In a small air gripper, four equal links pass the piston's push to the jaws, two to each jaw. Each joins two hardened 3 mm pins, 12 mm apart, and turns on both through some tens of degrees at every grip. The links work side by side in a slot 10.4 mm wide: the parts between them take 3.6 mm, and the four share what is left, with play. At the end of the grip each is pressed endwise with about 135 N. The pins are packed with grease once, at assembly. 1600 links a year.

The slot leaves 6.8 mm for four links and their play, so each can be 1.5 mm thick. What matters at that thickness is wear in the holes: the lead at the mouth leaves 1.3 mm to bear, and 135 N on 3 x 1.3 mm is 35 MPa, rubbing at every grip on a hard pin. A soft link would let its holes grow and the jaws lose travel.

I cut them by laser from spring steel strip that is already at 45 HRC, so nothing warps in a later heat treatment. The ends are round, 6 mm wide, which leaves 1.5 mm of metal beside each hole.

Both holes are reamed to 3.03 mm in one jig. Two links share each jaw's load, and if their lengths differed, one would carry it alone. A 0.2 mm lead at the mouth helps the pin in.

CAD program (build123d, mm):

```python
"""Toggle link."""

import math
from typing import NamedTuple
from build123d import *

DOWN = (0, 0, -1)
DRILL_POINT = 140


class Hole(NamedTuple):
    """A hole from its mouth at, along way. kind: drill, flat, ream, bore or tap. sink: a counterbore's diameter and depth."""
    at: tuple
    way: tuple
    d: float
    depth: float
    kind: str = "drill"
    through: bool = False
    sink: tuple = (0, 0)
    pitch: float = 0
    core: float = 0
    drilled: float = 0
    lead: float = 0
    point: float = DRILL_POINT


TOGGLE_L = 12
TOGGLE_T = 1.5
TOGGLE_R = 3
TOGGLE_PIN = 3
PIN_LEAD = 0.2
TOGGLE_HOLES = [Hole((x, 0, TOGGLE_T), DOWN, TOGGLE_PIN + 0.03, TOGGLE_T, "ream", True, lead=PIN_LEAD) for x in (0, TOGGLE_L)]


def on(at, normal, x=None):
    return Location(Plane(origin=at, z_dir=normal, x_dir=x))


def hole_profile(h):
    """Radius and depth of each step of a hole."""
    r, mouth = h.d / 2, 0.2 * (h.kind != "tap" or h.through)
    steps = [(h.sink[0] / 2, -mouth), (h.sink[0] / 2, h.sink[1]), (r, h.sink[1])] if h.sink[0] else [(r + h.lead, -mouth), (r + h.lead, 0), (r, h.lead)] if h.lead else [(r, -mouth)]
    steps.append((r, h.depth))
    if h.kind == "tap" and not h.through:
        steps += [(h.core / 2, h.depth), (h.core / 2, h.drilled)]
    r, end = steps[-1]
    point = 0 if h.through or h.kind in ("flat", "bore") else r / math.tan(math.radians(h.point / 2))
    return [(0, -mouth), *steps, (0, end + point)]


def turned(profile, mode=Mode.ADD, at=Location()):
    """Revolves points (radius, z) about the z of at."""
    plane = Plane(at)
    with BuildSketch(Plane(plane.origin, x_dir=plane.x_dir, z_dir=-plane.y_dir)) as section:
        Polygon(*profile, align=None)
    revolve(section.sketch, Axis(plane.origin, plane.z_dir), mode=mode)


def drill(*holes):
    for h in holes:
        turned(hole_profile(h), Mode.SUBTRACT, on(h.at, h.way))


def toggle_outline():
    with BuildSketch() as outline:
        with Locations((TOGGLE_L / 2, 0)):
            SlotCenterToCenter(TOGGLE_L, 2 * TOGGLE_R)
    return outline.sketch


with BuildPart() as link:
    extrude(toggle_outline(), TOGGLE_T)
    drill(*TOGGLE_HOLES)

result = link.part
```
